The owner of a floor robot changes its battery through this door in the underside, with one screwdriver.
- Datum: robot's centre at floor level; mm.
- Opening: x −69 to −26, y −104 to −27, corners R2, 2 deep in a floor 3 thick, thickened to 5 round the opening. A ledge above it, 3 thick, against which the door shuts, leaves x −66.6 to −28.4, y −102.6 to −28.4 open; it is cut away at the two pockets.
- Underside to match: flat at z 10 inside a circle of R126 about (0, 22), rising at 13° outside it.
- Along the edge x −69 the chassis has two pockets above its floor (z 13 to 16), 10 wide, at y −42 and −70.
- Beside the opposite edge, a notch 12 wide ends at a seat at z 13.8, with a 1.8 pilot hole at (−21.5, −65.5).
- Battery: 200 g; round cells 18.5 across, axes at x −56.75 and −38.25, lowest point z 16.2. A foam pad presses it down.
- Its lead, five 1.5 wires, is folded under the cells within 12 of x −47.5.
- 50,000 a year.

Two tabs and one screw close the door: the tabs go in first, then the door swings shut. Each tab is 8 mm wide and 1.4 mm thick, and reaches 2 mm over the chassis floor. The tabs lie outside the plate's edge, so the mould opens straight and needs no slide.

The plate is 2 mm PC-ABS, injection moulded, 0.25 mm smaller than the opening all round. It follows the underside, including the ramp along its front edge, so nothing catches on rugs.

On the other edge a tongue 11.3 mm wide rises to the seat at z 13.8. The screw head is sunk, with 1.8 mm of plastic above it. A 6.5 mm screw then has 4.7 mm of thread in the post.

Two ribs, 27 mm apart, rise to z 16.9 and meet the cells on their curved undersides. They carry the battery and stiffen the plate. The lead lies between them, where nothing squeezes it.

CAD program (CadQuery, mm):

```python
"""Battery hatch."""

import math
import cadquery as cq

DRAFT = 0.6
WALL = 3
PASS_S = 2.4
CLEAR = 10  # underside above the floor
RAMP = math.tan(math.radians(13))
FLAT_Y, FLAT_R = 22, 126  # centre y and radius of the circle that bounds the flat underside
TAB_Z = CLEAR + WALL + 0.1  # underside of the tabs, 0.1 above the inner face of the chassis floor
HATCH, HATCH_T, HATCH_SCREW, HATCH_TAB_Y = (-69, -26, -104, -27), 2, (-21.5, -65.5), (-42, -70)
HATCH_SEAT_Z = 13.8
PACK_AT = (-47.5, -63.2, 16.2)

x0, x1, y0, y1 = HATCH

# dished plate
rim_z = CLEAR + (230 - FLAT_R) * RAMP
dish = (
    cq.Workplane("XZ", origin=(0, FLAT_Y, 0))
    .polyline([
        (0, CLEAR),
        (FLAT_R, CLEAR),
        (230, rim_z),
        (230, rim_z + HATCH_T),
        (FLAT_R, CLEAR + HATCH_T),
        (0, CLEAR + HATCH_T),
    ])
    .close()
    .revolve(360, (0, 0, 0), (0, 1, 0))
)
hatch = (
    cq.Workplane("XY", origin=((x0 + x1) / 2, (y0 + y1) / 2, CLEAR - 1))
    .rect(x1 - x0 - 0.5, y1 - y0 - 0.5)
    .extrude(30)
    .edges("|Z")
    .fillet(1.75)
    .intersect(dish)
)

# screw seat
seat_x, seat_y, seat_r = HATCH_SCREW[0] + 1.3, HATCH_SCREW[1], 11.3 / 2
seat = (
    cq.Workplane("XY", origin=(0, 0, HATCH_SEAT_Z))
    .moveTo(x1 - 0.7, seat_y - seat_r)
    .lineTo(seat_x, seat_y - seat_r)
    .threePointArc((seat_x + seat_r, seat_y), (seat_x, seat_y + seat_r))
    .lineTo(x1 - 0.7, seat_y + seat_r)
    .close()
    .extrude(CLEAR - HATCH_SEAT_Z, taper=DRAFT)
)
hatch = hatch.union(seat)

# ribs under the cells; the lead lies between them
ribs = (
    cq.Workplane("XY", origin=(PACK_AT[0], (y0 + 22 + y1 - 5) / 2, CLEAR + 1))
    .rarray(2 * 13.5, 1, 2, 1)
    .rect(1.4, (y1 - 5) - (y0 + 22))
    .extrude(PACK_AT[2] + 0.7 - (CLEAR + 1), taper=DRAFT)
)
hatch = hatch.union(ribs)

for y in HATCH_TAB_Y:  # tabs
    tab = (
        cq.Workplane("XZ", origin=(0, y + 4, 0))
        .polyline([
            (x0 - 2, TAB_Z),
            (x0 + 0.25, TAB_Z),
            (x0 + 0.25, 11),
            (x0 + 2.4, 11),
            (x0 + 2.4, TAB_Z + 1.4),
            (x0 - 1.3, TAB_Z + 1.4),
            (x0 - 2, TAB_Z + 0.8),
        ])
        .close()
        .extrude(8)
    )
    hatch = hatch.union(tab)

# screw hole, with the head sunk in from below
hatch = (
    hatch.faces("<Z")
    .workplane(origin=(HATCH_SCREW[0], HATCH_SCREW[1], CLEAR))
    .cboreHole(PASS_S, 5, HATCH_SEAT_Z - 1.8 - CLEAR)
)

result = hatch
```
